- Carries a climbing robot's link on the turning flange of a joint drive. Three per robot, 60 a year.
- z is the joint axis, z = 0 the seam to the fixed half; keep 0.5 mm clear of it.
- The drive's fixed case reaches in to z = 59.8 at 119.8 diameter and must not be touched.
- The turning flange ends at z = 64: 80 diameter, eight M6 threads on a 60 circle, the first at 22.5° from x, and two 6 mm dowels on the same circle at 0 and 180°.
- The link is a square tube along +x, centred at z = 47, starting at x = 66, 69.85 inside. M6 screws come through its ±y walls at x = 80, z = 29, 47 and 65. It has 6 mm drain holes there at x = 71, z = 23 and 71.
- The tube is wet inside; none of its water may reach the drum. Rain can still get in at the seam, an open 1 mm gap, so the drive has seals of its own.
- A plastic cap closes the outer end, with a 123.4 pilot 5 long and one central M5 screw.
- 478 Nm peak drive torque; up to 562 Nm bending the link sideways. Weight counts.

The drum has to turn freely round the fixed case, so this is an open cup: bore 124 in a 130 outside, with about 2 mm of air round the case and at its end. It is milled from 6061-T6 billet together with its link stub, which avoids a joint between the two.

A 3 mm wall, open at the seam, tends to go oval when the link bends sideways. The end wall resists that: it is 20 mm thick round a 72 mm recess for the output screws, and 6 mm thick under their heads. Two grooves 19 mm wide take out weight down to a 3 mm floor. They leave an inner ring and a spoke on each side of the link.

The stub is a 69.6 mm square plug, 28 long, with 8.8 mm walls where the M6 threads go. It is hollow, but 6 mm of metal shuts it off from the drum, and 6 mm drains line up with the tube's. The hollow starts at x = 68, level with the edge of the drains. From x = 65 it would save 26 g, but its floor would lie 3 mm below them, and about 10 ml of water would stay there when the drum is lowest.

The model, in build123d:

```python
"""Output drum."""

from collections import namedtuple
from math import cos, hypot, radians, sin
from build123d import *

OFFSET = 47  # from a drum's seam to the middle of its link or neck
EDGE = 0.5  # lead-in on bores and spigots
PLAY = 0.09  # of a turned pilot in its bore
DRUM = 130
SEAM = 0.5
DRUM_BORE = 124
OUTPUT_END = 88
WELL, OUTPUT_FACE, OUTPUT_BACK = 62, 64, 70  # floor, seat and back of the wall that the drive turns
OUTPUT_RIM, SCREW_RECESS = 82, 72  # round the recess for its screws that wall is thick, and keeps the open drum round when its link bends sideways
RIM_GROOVE, RIM_GROOVE_FLOOR, RIM_GROOVES = 19, WELL + 3, ((-15, 15), (65, 295))  # width, floor, angles from and to: they lighten it, and leave a spoke at each side of the link
TUBE = 76.2
SHOULDER, SPIGOT_L = 66, 28  # from a drum's axis to its tube, and on into it
SPIGOT, SPIGOT_R, HOLLOW, HOLLOW_R = 69.6, 6, (52, 62), 7  # its walls are thick where they have threads
SPIGOT_SCREWS = (-18, 0, 18)
DRAIN = 6
HOLLOW_DRAINS = (71, 24)
BLEND = 10  # between a drum and what stands on it
SEAL_D = 80
OUTPUT_PCD = 60
OUTPUT_SCREWS = 8
G18, G18_PITCH = 9.73, 0.907  # ISO 228 G1/8
PITCH = {3: 0.5, 4: 0.7, 5: 0.8, 6: 1, 12: 1.75, 14: 1, 16: 1.5, 20: 1.5, G18: G18_PITCH}
UP = (Align.CENTER, Align.CENTER, Align.MIN)
DOWN = (Align.CENTER, Align.CENTER, Align.MAX)
Holes = namedtuple("Holes", "face spots d depth kind head sink", defaults=("through", None, None))


def ring(pcd, count, start=0):
    return [(pcd / 2 * cos(radians(start + 360 * k / count)), pcd / 2 * sin(radians(start + 360 * k / count))) for k in range(count)]


def top(z):
    return Plane.XY.offset(z)


def side(angle, reach, z=0):
    """A face that looks away from the z axis; its y is z."""
    out = Vector(cos(radians(angle)), sin(radians(angle)), 0)
    return Plane(out * reach + Vector(0, 0, z), x_dir=(-out.Y, out.X, 0), z_dir=out)


def drill(*groups):
    for h in groups:
        with Locations(*[h.face.location * Pos(*spot) for spot in h.spots]):
            Cylinder(h.d / 2, h.depth, align=DOWN, mode=Mode.SUBTRACT)
            if h.kind == "tap":
                Cylinder(round(h.d - PITCH[h.d], 1) / 2, h.depth + 3 * PITCH[h.d], align=DOWN, mode=Mode.SUBTRACT)
            if h.kind == "ream":
                Cylinder(round(h.d - 0.2, 1) / 2, h.depth + 1, align=DOWN, mode=Mode.SUBTRACT)
            if h.head:
                Cylinder(h.head[0] / 2, h.head[1], align=DOWN, mode=Mode.SUBTRACT)
            if h.sink:
                Cone(h.d / 2, h.sink / 2, (h.sink - h.d) / 2, align=DOWN, mode=Mode.SUBTRACT)


def bore(steps):
    """The half section of a stepped bore, from its (diameter, z) corners."""
    with BuildSketch(Plane.XZ) as half:
        Polygon((0, steps[0][1]), *[(d / 2, z) for d, z in steps], (0, steps[-1][1]), align=None)
    return half.sketch


def square(size, radius, plane):
    with BuildSketch(plane) as face:
        RectangleRounded(size, size, radius)
    return face.sketch


def hollow(plane):
    """A spigot's inside; the walls with the threads lie along the plane's x."""
    with BuildSketch(plane) as face:
        RectangleRounded(*HOLLOW, HOLLOW_R)
    return face.sketch


def lug(width, reach, angle=0, z=0):
    """The drum's circle with a block on it, blended in."""
    with BuildSketch(top(z)) as face:
        Circle(DRUM / 2)
        Rectangle(reach, width, align=(Align.MIN, Align.CENTER), rotation=angle)
        fillet([v for v in face.vertices() if abs(hypot(v.X, v.Y) - DRUM / 2) < 0.01 and v.X * cos(radians(angle)) + v.Y * sin(radians(angle)) > 40], BLEND)
    return face.sketch


OUTPUT_SPOTS, OUTPUT_DOWEL = ring(OUTPUT_PCD, OUTPUT_SCREWS, 22.5), ring(OUTPUT_PCD, 2)
SEAT = SEAL_D + PLAY
OUTPUT_WELL = [(DRUM_BORE + 2 * EDGE, SEAM), (DRUM_BORE, SEAM + EDGE), (DRUM_BORE, WELL), (SEAT + 2 * EDGE, WELL), (SEAT, WELL + EDGE), (SEAT, OUTPUT_FACE)]
CAP_ROOM = [(SCREW_RECESS, OUTPUT_BACK), (SCREW_RECESS, OUTPUT_RIM), (DRUM_BORE, OUTPUT_RIM), (DRUM_BORE, OUTPUT_END - EDGE), (DRUM_BORE + 2 * EDGE, OUTPUT_END)]
OUTPUT_HOLES = [Holes(top(OUTPUT_BACK), OUTPUT_SPOTS, 6.6, OUTPUT_BACK - OUTPUT_FACE), Holes(top(OUTPUT_BACK), OUTPUT_DOWEL, 6.03, OUTPUT_BACK - OUTPUT_FACE, "ream through")]
CAP_THREAD = Holes(top(OUTPUT_BACK), [(0, 0)], 5, OUTPUT_BACK - OUTPUT_FACE, "tap through")
SPIGOT_MID, (SPIGOT_WALL, THIN_WALL) = SHOULDER + SPIGOT_L / 2, [(SPIGOT - size) / 2 for size in HOLLOW]
SPIGOT_THREADS = [Holes(side(a, SPIGOT / 2, OFFSET), [(-SPIGOT_MID * sin(radians(a)), z) for z in SPIGOT_SCREWS], 6, SPIGOT_WALL + 2, "tap through") for a in (90, 270)]
SPIGOT_DRAINS = [Holes(side(a, SPIGOT / 2, OFFSET), [(-HOLLOW_DRAINS[0] * sin(radians(a)), s * HOLLOW_DRAINS[1]) for s in (1, -1)], DRAIN, SPIGOT_WALL + 1) for a in (90, 270)]
HOLLOW_FLOOR = {"ankle": 65, "knee": HOLLOW_DRAINS[0] - DRAIN / 2, "output": HOLLOW_DRAINS[0] - DRAIN / 2}  # a wall shuts knee and output drums off from their open tubes, level with the drains' edge so that no water stays on it
WINDOW_FLOOR = 53  # for another kind of drum; not used here


def spigot(face):
    """The square plug that goes into a tube or neck, standing on that face."""
    with BuildPart(mode=Mode.PRIVATE) as plug:
        extrude(square(SPIGOT, SPIGOT_R, face), SPIGOT_L)
        chamfer(plug.faces().sort_by(Axis(face.origin, face.z_dir))[-1].edges(), 2 * EDGE)
    return plug.part


def drum(end, floor, rooms, holes, lugs=(), window=False):
    """Half a joint drum, z = 0 at the seam, with its stub along x."""
    with BuildPart() as half:
        with Locations((0, 0, SEAM)):
            Cylinder(DRUM / 2, end - SEAM, align=UP)
        for width, reach, angle, z in ((TUBE, SHOULDER, 0, OFFSET), *lugs):
            extrude(lug(width, reach, angle, z), width / 2, both=True)
        add(spigot(side(0, SHOULDER, OFFSET)))
        extrude(hollow(side(0, floor, OFFSET)), SHOULDER + SPIGOT_L - floor, mode=Mode.SUBTRACT)
        if window:
            extrude(square(HOLLOW[0], HOLLOW_R, side(0, WINDOW_FLOOR, OFFSET)), floor - WINDOW_FLOOR, mode=Mode.SUBTRACT)
        for room in rooms:
            revolve(bore(room), Axis.Z, mode=Mode.SUBTRACT)
        drill(*SPIGOT_THREADS, *holes)
    return half.part


def rim_groove(start, end):
    with BuildSketch(top(RIM_GROOVE_FLOOR)) as groove:
        with BuildLine(mode=Mode.PRIVATE):
            middle = CenterArc((0, 0), (DRUM_BORE - RIM_GROOVE) / 2, start, end - start)
        SlotArc(middle, RIM_GROOVE)
    return groove.sketch


with BuildPart() as half:
    add(drum(OUTPUT_END, HOLLOW_FLOOR["output"], [OUTPUT_WELL, CAP_ROOM], [*OUTPUT_HOLES, CAP_THREAD, *SPIGOT_DRAINS]))
    for angles in RIM_GROOVES:
        extrude(rim_groove(*angles), OUTPUT_RIM - RIM_GROOVE_FLOOR, mode=Mode.SUBTRACT)

result = half.part
```
